A robot vacuum has one start key, pressed by finger and sometimes by a foot. Heights are from the top of the switch's button, on the key's axis.
- Below: a board switch with a 3.5 mm button, 1.6 N, 0.25 mm of travel.
- Above: a fixed ring, its bore tapering from 20.1 to 19.96, underside at 12.6, top at 17.8. It goes in after the key and must keep it captive.
- Around: a tube of 23.8 bore with a ledge at 10.1, open to 19 mm inside.
- The key's top should lie level with the ring.
- It must not rattle hard or hold the switch down, whatever the stack of moulded sizes.
- A foot's load must not rest on the switch alone.
- A lamp on the board has to be seen through it.
- 60,000 a year.

A lamp behind the key calls for a clear plastic, so it is moulded in smoked polycarbonate.

The cap is 19.6 across at the flange and tapers with the ring's bore, which leaves about 0.25 mm all round, and its top stands at 17.9. A flange of 22.4 is too large for the ring and keeps the key in. Its upper face is at 12.1, so 0.5 mm of play takes up the stack of sizes and the switch is never preloaded.

The flange's lower face is at 10.8, 0.7 above the ledge. The switch uses 0.25 of that; under a foot, the board and stem have to give by the remaining 0.45 before the ledge takes the rest, which is to be tested.

A cross-shaped stem, 5.4 wide with 1.05 mm ribs, reaches down 15.7 mm to the button. It is stiff both ways without a thick core that would sink the visible face. The mould parts under the flange, where the gate is hidden.

CAD program (CadQuery, mm):

```python
"""Key. Smoked, so that the lamp shines through. It rests on the switch, with play under the bezel for the stack of sizes, and lands on a ledge if it is trodden on.
Heights are from the ground under the robot; the top of the switch's button is at 60.6."""

import math

import cadquery as cq

LEAST_DRAFT = 0.55
KEY_D = 19.6
KEY_TOP = 78.4
BEZEL_LOW = 73.2
KEY_PLAY = 0.5
KEY_LOW = BEZEL_LOW - KEY_PLAY - 1.3
BOARD_Z, BOARD_T = 54, 1.6


def rib(width, length, z0, z1, draft):
    """An upright rib from z0 to z1, narrowing that way by the draft; it has its own size at z0."""
    grow = -2 * (z1 - z0) * math.tan(math.radians(draft))
    return (
        cq.Workplane("XY", origin=(0, 0, z0))
        .rect(width, length)
        .workplane(offset=z1 - z0)
        .rect(width + grow, length + grow)
        .loft(ruled=True)
    )


SWITCH_TOP = BOARD_Z + BOARD_T + 5

r = KEY_D / 2
key = (
    cq.Workplane("XZ")
    .polyline([
        (0, KEY_TOP - 2.1), (r - 1.5, KEY_TOP - 2.1), (r - 1.4, KEY_LOW), (r + 1.4, KEY_LOW), (r + 1.4, BEZEL_LOW - KEY_PLAY),
        (r, BEZEL_LOW - KEY_PLAY), (r - 0.07, KEY_TOP - 0.4), (r - 0.6, KEY_TOP + 0.1), (0, KEY_TOP + 0.1),
    ])
    .close()
    .revolve(360, (0, 0, 0), (0, 1, 0))
)
cross = rib(5.4, 1.05, SWITCH_TOP, KEY_TOP - 2, -LEAST_DRAFT).union(
    rib(1.05, 5.4, SWITCH_TOP, KEY_TOP - 2, -LEAST_DRAFT)
)

result = key.union(cross)
```
